We need a border that holds the side window of a bench machine and looks tidy from outside. All coordinates are millimetres from the machine's rear face and from the bench.

The window sits in a recess 10 mm deep, whose sides lean outward by 18 degrees and whose floor has corners at (113, 25), (736, 25), (736, 372), (698, 801) and (113, 801). The upper corners are rounded by 71 mm at the rear and 47 mm at the front, and the kink at 372 by 201 mm. In it lies a 4 mm acrylic pane. The cover behind is cut away from 139 to 709, up to 774 and open at the bottom. The front edge of this cut-out leans back from (709, 368) to (674, 774); its upper corners are rounded by 48 mm at the rear and 26 mm at the front, and its kink by 182 mm. From outside, the deck's top at 100 should stay hidden.

Ten M4 screws with 4 mm high caps go through at (268, 786), (580, 786), (127, 720), (690, 720), (127, 501), (709, 501), (127, 284), (721, 284), (127, 68) and (721, 68). Left and right windows are alike; 400 a year.

A flat ring does the job, and flat means one laser cut with no tool. It also fits either side of the machine. I use 1.5 mm 5052, powder coated. With the 4 mm pane and the 4 mm caps that adds up to 9.5 mm, so the caps stay just inside the 10 mm recess.

The outline stays 1 mm inside the recess's floor at the sides and top. The frame lies 4 mm higher, on the pane, where the leaning sides leave 1 + 4 x tan 18° = 2.3 mm of gap, which hides small errors in a formed cover. The border is 27 to 28 mm wide at the rear, top and front. Its inner edge stands 2 mm inside the cover's cut-out, so from straight ahead no raw edge shows through the pane. From one side it does, as it lies 4 to 7 mm behind the frame, so it must be trimmed smooth and painted like the cover.

At the bottom the cover is open, so the border has to do the hiding. It runs from 25 to 110 mm, 10 mm above the deck. That 85 mm strip won't sag over the 594 mm between the two lowest screws, but it is not stiff enough against a pull off the pane, where its 1.5 mm count. With I = 85 x 1.5³ / 12 = 24 mm⁴ and E = 70 000 MPa, 10 N at its middle bow it by 6.5 mm if its ends are clamped and by 26 mm if they can turn. So its middle must be tied to the pane with 100 mm of double-sided tape, at most 0.3 mm thick. That keeps the gap shut but doesn't stop the bow, as the pane has no cover behind it there either. Width for width, the pane is 3000 x 4³ / (70 000 x 1.5³) = 0.8 times as stiff as the strip. If 200 mm of its height help, the two are 1 + 0.8 x 200 / 85 = 2.9 times as stiff as the strip alone, and 10 N still bow them by 2 to 9 mm. They spring back: even alone, the strip sees only 10 x 594 / 4 / (85 x 1.5² / 6) = 47 MPa, and 5052-H32 yields at about 190 MPa. The screw holes are 4.5 mm.

CAD program (FreeCAD, mm):

```python
"""Window frame."""

import math

import FreeCAD as App
import Part
from FreeCAD import Vector

RIGHT = Vector(0, 1, 0)
CLEARANCE = {2: 2.4, 2.5: 2.9, 3: 3.4, 4: 4.5, 5: 5.5, 6: 6.6, 8: 9, 10: 11}  # ISO 273 medium
COVER_Z = (25, 939)
WINDOW_FRAME_T = 1.5
WINDOW = [(114, COVER_Z[0], 6), (735, COVER_Z[0], 6), (735, 372, 200), (697, 800, 46), (114, 800, 70)]
OPENING = [(141, 110, 12), (707, 110, 12), (707, 368, 180), (672, 772, 24), (141, 772, 46)]
WINDOW_SCREWS = [(268, 786), (580, 786), (127, 720), (690, 720), (127, 501), (709, 501), (127, 284), (721, 284), (127, 68), (721, 68)]


def rounds(d, points, way, length):
    """Cylinders from these points along the way."""
    return [Part.makeCylinder(d / 2, length, p, way) for p in points]


def outline(corners):
    """A face through corners (x, z, radius)."""
    points = [Vector(x, 0, z) for x, z, radius in corners]
    arcs = []
    for i, (x, z, radius) in enumerate(corners):
        p = points[i]
        to_previous = (points[i - 1] - p).normalize()
        to_next = (points[(i + 1) % len(points)] - p).normalize()
        middle = (to_previous + to_next).normalize()
        half = to_previous.getAngle(to_next) / 2
        reach = radius / math.tan(half)
        arcs.append((
            p + to_previous * reach,
            p + middle * (radius / math.sin(half) - radius),
            p + to_next * reach,
        ))
    edges = []
    for arc, following in zip(arcs, arcs[1:] + arcs[:1]):
        edges.append(Part.Arc(*arc).toShape())
        edges.append(Part.LineSegment(arc[2], following[0]).toShape())
    return Part.Face(Part.Wire(edges))


frame = outline(WINDOW).extrude(RIGHT * WINDOW_FRAME_T)
frame = frame.cut(outline(OPENING).extrude(RIGHT * WINDOW_FRAME_T))
frame = frame.cut(rounds(CLEARANCE[4], [Vector(x, 0, z) for x, z in WINDOW_SCREWS], RIGHT, WINDOW_FRAME_T))

result = frame
Part.show(result)
```
